The electronics box of a crop-spraying drone is two flat plates held 40 mm apart by posts. Five of its six sides need the same closing wall, which keeps spray mist out and steadies the plates against racking.

Requirements, from the wall's middle (x along it, z up):
- Inner plate faces at z = ±20. The lower plate is 2 mm thick, the upper 2.5 mm.
- Each plate has two round-ended slots, 22.2 x 2.2 mm overall, centred at x = ±50.
- Nothing may stand out beyond the plates' outer faces.
- The posts, not the wall, must set the plates' spacing.
- The arm hinges at either end leave 202 mm between them.
- It must go in as the box is closed, without tools, and must not conduct.
- Volume: 1,500 a year.

The slots already locate the wall, so it needs no screws: tabs drop into the lower plate and the upper plate closes over them. I rout it from 2 mm phenolic laminate, which insulates and has 0.2 mm of play in the slots.

The body is 200 mm long, which leaves 1 mm at each hinge. It is 39.9 mm high, so the plates come down on the posts first.

Each tab is 20 mm long, the straight part of the slot, so its square edges don't meet the round ends. Over both tabs the wall is 43.4 mm high: standing on the lower plate, it ends 0.25 mm inside that plate's outer face and 0.85 mm inside the upper one's. Laminate sold as 2 mm can be 0.2 mm off: from a lower plate of 1.8 mm, tabs 0.2 mm longer would stand out by 0.15 mm, where these still end 0.05 mm inside. The wall itself may measure at most 2.1 mm, or it may jam in its slots, so I gauge the sheets and rout it only from those that pass. The tabs' corners are rounded by 0.8 mm to find the slots.

A round cutter would leave a fillet where tab meets shoulder, and the plate's edge would ride on it. A relief 3 mm wide beside each tab removes it.

On its own, the wall wouldn't keep mist out. The reliefs leave eight openings of 3 x 2.5 mm at the plates, and each end a gap 1 mm wide and 40 mm high. Once the box is closed and its screws are tight, I press epoxy paste into the reliefs from outside, and on into the slots' ends behind them, and wipe it flush. The end gaps and the wall's long edges then get a bead of neutral-cure silicone from outside, with more wiped flush over the tabs' slots. The epoxy goes first, because it doesn't stick to silicone.

The epoxy also lets the wall steady the plates against racking. Without it, a tab can slide 0.46 mm either way before it meets its slot's round ends, so the plates could shift 0.9 mm before the wall bears. The arm hinges would do that work: they are screwed to both plates, with M3 screws in 3.4 mm holes, and stop them within 0.4 mm. With the slots' ends filled, the tabs have no room to slide. Two tab ends bear in each plate, each square over at least 1.8 x 0.85 mm, if the wall's sheet is 0.2 mm thin, so at 50 MPa on the epoxy the wall takes 2 x 1.8 x 0.85 x 50 = 153 N; beyond that, the hinges still stop the plates. The price is that the plates come apart only when the epoxy is cut out.

The model, in build123d:

```python
"""Side wall, drawn flat: y here is the brief's z, and the thickness runs from z = 0 to 2."""

from build123d import *

CUT = Mode.SUBTRACT
PLATE_T = 2
BOX_HALF = 20
BELLY = BOX_HALF + PLATE_T
WALL_LENGTH = 200
TAB_AT, TAB_LENGTH, TAB_PLAY = 50, 20, 0.2
SHEET_OFF = 0.2  # the lower plate may be this much thinner than PLATE_T
FORK_LEAD = 0.8


def wall_blank():
    with BuildSketch() as wall:
        Rectangle(WALL_LENGTH, 2 * BOX_HALF - TAB_PLAY / 2)
        with Locations((TAB_AT, 0), (-TAB_AT, 0)):
            RectangleRounded(TAB_LENGTH, 2 * (BELLY - SHEET_OFF) - TAB_PLAY, FORK_LEAD)
            with GridLocations(TAB_LENGTH + 3, 2 * BOX_HALF - 1, 2, 2):  # reliefs at the tabs' roots, filled with epoxy once the box is closed
                SlotCenterToCenter(1, 3, rotation=90, mode=CUT)
    return wall.sketch


with BuildPart() as p:
    extrude(wall_blank(), PLATE_T)

result = p.part
```
